- Lid of a slide-in battery module with eight sealed lead-acid blocks; 36,000 a year.
- Tray below: 699 long at its foot, 120.6 wide over the rim, walls 2.5 thick. Lengths count from its front. The front wall rises 12 above the rim; its back is at 2.4 there.
- Along both rims the tray has five lugs, each 10 long and 2.8 thick, standing 2.5 out, their rear ends at 100, 245, 390, 535 and 680.
- Two posts with pilot holes for 3.5 mm screws, at 58 and 606.5 on the middle line.
- The blocks end 2 mm under the rim; a foam strip fills that gap. They stand on end, their lids facing right, 39.5 from the middle line.
- Shelf structure above: three cross ribs, 50 wide, 8 mm over the rim, their middles at 109, 364 and 619 when the module is home. Neighbouring modules repeat every 130 mm.
- A 25 kg module drawn past its balance point lifts its rear against that structure. Half way out, drawn by 302, it rests on a catch 6 high and must be liftable at the front.
- The blocks may vent gas. 0 to 40 °C.

Screws all round would cost time on 36,000 lids. I use the tray's lugs instead: ten claws reach under them when the lid is laid on 11 mm too far back and slid forward. Two screws on the posts then lock it.

Each claw stands outside the plate's edge with nothing above its toe, so a simple two-plate mould releases it without slides. The play under a lug is 0.2. Lips, 7 deep, stand inside the tray's walls.

The plate is 2.5 thick. Against tipping it carries runners 4 high, which leaves 1.5 of the 8 mm to the structure above; a tilting module touches early and stays nearly level. Between 270 and 490 there are no runners, so a caught module has room to be lifted over the catch.

Six slots near the rear let gas out. The material is flame-retardant ABS, tough enough for the claws.

The part in build123d (millimetres):

```python
"""Unit cover. It is laid on and slid forward, so that its claws grip the tray's rim all along; two screws then lock it."""

import math
from build123d import *

UNIT_L = 699
UNIT_W = 115
TRAY_H = 160
WALL = 2.5
DRAFT = 0.6
DEEP_DRAFT = 1
LEAN, FASCIA_LEAN = (TRAY_H * math.tan(math.radians(angle)) for angle in (DEEP_DRAFT, DRAFT))
GRIP_ROOM = 30
RUNNER_X, RUNNER_H, RUNNERS = 50, 4, ((30, 270), (490, 650))  # 1.5 under the shelf above; between the runners a caught unit has room to be lifted over the pawl
TOWER_Y = (58, 606.5)
CLAW_Y, CLAW_L, CLAW_H, CLAW_GAP, CLAW_PLAY = [100 + 145 * k for k in range(5)], 12, 5, 3, 0.2  # claws along both edges of the cover slide under lugs on the tray's rim
RIM_LUG_L, COVER_SLIDE, COVER_LIP = 10, 11, 7
BLOCK_H = 94
BLOCKS = 8
BLOCK_PITCH = 65.5
BLOCK_X = -54.5
BLOCK_Y = [103 + BLOCK_PITCH * k for k in range(BLOCKS)]
KERB_X = BLOCK_X + BLOCK_H + 0.5
ROOT_R = 0.6  # inside corners of the mouldings
CUT = Mode.SUBTRACT


def level(z):
    """Sketch in x, y; extrudes upward."""
    return Plane.XY.offset(z)


def span(u0, u1, v0, v1, mode=Mode.ADD):
    """A rectangle by its limits."""
    with Locations(((u0 + u1) / 2, (v0 + v1) / 2)):
        Rectangle(abs(u1 - u0), abs(v1 - v0), mode=mode)


def pierce(plane, points, d, depth):
    """Round holes from a sketch plane."""
    with BuildSketch(plane) as holes:
        with Locations(*points):
            Circle(d / 2)
    extrude(holes.sketch, depth, mode=CUT)


def roots(part, point):
    """The edges round what stands on the face through that point."""
    face = min(part.faces(), key=lambda face: face.distance_to(point))
    return [edge for wire in face.inner_wires() for edge in wire.edges()]


half = UNIT_W / 2 + LEAN
claws = [(s * (half + CLAW_PLAY + WALL / 2), y) for s in (-1, 1) for y in CLAW_Y]
with BuildPart() as cover:
    with BuildSketch():
        span(-half, half, WALL + 0.1, UNIT_L + LEAN)
        for y in CLAW_Y:
            span(-half - CLAW_PLAY - WALL, half + CLAW_PLAY + WALL, y + 1, y + CLAW_L)
    extrude(amount=WALL, taper=2)
    for top, start, height, angle in ((0, 1, CLAW_GAP, 0), (-CLAW_GAP, -RIM_LUG_L, CLAW_H, 1)):
        with BuildSketch(level(top)):
            with Locations(*claws):
                span(-WALL / 2, WALL / 2, start, CLAW_L)
        extrude(amount=-height, taper=angle)
    with BuildSketch():  # lips inside the tray's walls, and a kerb along the blocks' lids
        with GridLocations(2 * (half - WALL - ROOT_R - 0.75), 0, 2, 1):
            span(-0.75, 0.75, GRIP_ROOM + 8, UNIT_L - COVER_SLIDE - 6)
        span(KERB_X, KERB_X + 1.5, BLOCK_Y[0], BLOCK_Y[-1])
    extrude(amount=-COVER_LIP, taper=1)
    with BuildSketch(level(WALL)):  # runners under the shelf above: a drawn-out unit can't tip
        with GridLocations(2 * RUNNER_X, 0, 2, 1):
            for ends in RUNNERS:
                span(-1, 1, *ends)
    extrude(amount=RUNNER_H, taper=1)
    chamfer(cover.edges().filter_by(Axis.X).group_by(Axis.Z)[-1], RUNNER_H - 1)
    fillet([edge for z in (0, WALL) for edge in roots(cover, (0, UNIT_L / 2, z))], ROOT_R)
    with BuildSketch():  # vents for the cells' valves
        with Locations((-15, (TOWER_Y[1] + UNIT_L) / 2)):
            with GridLocations(0, 9, 1, 6):
                SlotOverall(50, 3)
    extrude(amount=WALL, mode=CUT)
    pierce(Plane.XY, [(0, y) for y in TOWER_Y], 4, WALL)

result = cover.part
```
